- First double gear in a grinder's gearbox; slows the motor by 4.86 and drives the next wheel.
- It turns on a fixed 6 mm hardened pin between two bosses 51.5 mm apart. Datum: the front boss's face, lengths rearward.
- Driven by a steel pinion: 14 teeth, module 1, shift +0.3, 41.12 mm away, from 41.2 to 55.2.
- Drives a glass-filled nylon wheel: 56 teeth, module 1.25, shift −0.4, 42.5 mm away, from 26.7 to 40.2.
- Pressure angle 20°.
- About 3,090 rpm and 0.6 N m: 18 N at the driven teeth, 80 N at the driving ones.
- Greased once for life; must insulate the motor from the metal further on; should run quietly.
- 100,000 a year.

The ratio and centre distances lead to 68 teeth of module 1 and 12 of module 1.25. A 12-tooth pinion would be undercut, so it is shifted by +0.4, which matches the next wheel. The big wheel takes −0.3 against the motor's pinion.

Acetal insulates, runs quietly and slides well on steel. The glass fibres in the next wheel can wear the small pinion's teeth; grease slows this, and a life test must still show that they last. Both gears and the hub are one moulding, so nothing has to be joined.

The wheel's face is 8 mm wide, with a 3 mm rim on a 3 mm web, thin and even so that it cools true. The small pinion runs on into the web, which supports its teeth at that end.

The hub is 50.8 mm long and leaves 0.35 mm at each boss. On a bore with 0.1 mm of play that length limits tilt to about 0.1°. The bore is cored small, then drilled and reamed to 6.1 mm.

The model, in FreeCAD:

```python
"""First gear. z runs rearward along the pin; the front boss's face, the brief's datum, lies at z = 38.85."""

from math import acos, cos, degrees, pi, radians, sin, tan
import FreeCAD as App
import Part
from FreeCAD import Vector

GEAR_PINS = (6, 8)
PIN_PLAY = 0.1
HUB_WALL = 2.5
HUB_ENDS = (39.2, 90)
STAGES = ((1, 14, 68, 0.3, 80.5, 88.5), (1.25, 12, 56, 0.4, 65.5, 79), (2, 10, 43, 0.4, 40, 64))
BACKLASH = 0.16
TOOTH_DRAFT = 0.55
WEB = 3


def slope(angle):
    return tan(radians(angle))


def polar(r, angle, z):
    return Vector(r * cos(radians(angle)), r * sin(radians(angle)), z)


def peg(d0, d1, z0, z1):
    """A round tapered boss or recess from z0 to z1."""
    return Part.makeCone(d0 / 2, d1 / 2, z1 - z0, Vector(0, 0, z0))


def spline(points):
    curve = Part.BSplineCurve()
    curve.interpolate(points)
    return curve.toShape()


def gear_outline(module, teeth, shift, z, less=0):
    """Involute teeth of 20 degrees with round roots, the first on x; less draws the whole outline in, for draft."""
    pitch = module * teeth / 2
    base, tip, root = pitch * cos(radians(20)), pitch + module * min(1 + shift, 1.3) - less, pitch - module * (1.25 - shift) - less
    involute = lambda r: tan(acos(base / r)) - acos(base / r)
    half = lambda r: degrees((module * (pi / 2 + 2 * shift * slope(20)) - BACKLASH * module / 2) / (2 * pitch) + involute(pitch) - involute(r) - less / base)
    foot = max(base, root + module / 3)
    radii = [foot + (tip - foot) * (i / 4) ** 1.5 for i in range(5)]
    edges = []
    for i in range(teeth):
        turn = 360 * i / teeth
        up = [polar(r, turn - half(r), z) for r in radii]
        down = [polar(r, turn + half(r), z) for r in radii[::-1]]
        edges += [
            spline(up),
            Part.LineSegment(up[-1], down[0]).toShape(),
            spline(down),
            Part.Arc(down[-1], polar(root, turn + 180 / teeth, z), polar(foot, turn + 360 / teeth - half(foot), z)).toShape(),
        ]
    return Part.Wire(edges)


def wheel(stage):
    """A toothed rim on a web."""
    module, _, teeth, shift, front, back = stage
    rim, mid = module * (teeth - 2.5 - 2 * shift) - 2 * max(WEB, 1.8 * module), (front + back) / 2
    return (
        Part.Face(gear_outline(module, teeth, -shift, front))
        .extrude(Vector(0, 0, back - front))
        .cut(peg(rim + 0.4, rim, front, mid - WEB / 2))
        .cut(peg(rim - 0.4, rim, mid + WEB / 2, back))
    )


stage = STAGES[0]
next_stage = STAGES[1]
pin = GEAR_PINS[0]

module, teeth, _, shift, front, back = next_stage
web, hub = (stage[4] + stage[5] - WEB) / 2, pin + 2 * HUB_WALL
pinion = Part.makeLoft(
    [gear_outline(module, teeth, shift, z, ((front + back) / 2 - z) * slope(TOOTH_DRAFT)) for z in (front - 0.4, web)],
    True,
    True,
)
bore = Part.makeCylinder((pin + PIN_PLAY) / 2, HUB_ENDS[1] - HUB_ENDS[0] + 2, Vector(0, 0, HUB_ENDS[0] - 1))
gear = (
    wheel(stage)
    .fuse(pinion)
    .fuse(peg(hub - 0.5, hub + 0.4, HUB_ENDS[0], web))
    .fuse(peg(hub + 0.4, hub - 0.1, web, HUB_ENDS[1]))
    .cut(bore)
)

result = gear
Part.show(result)
```
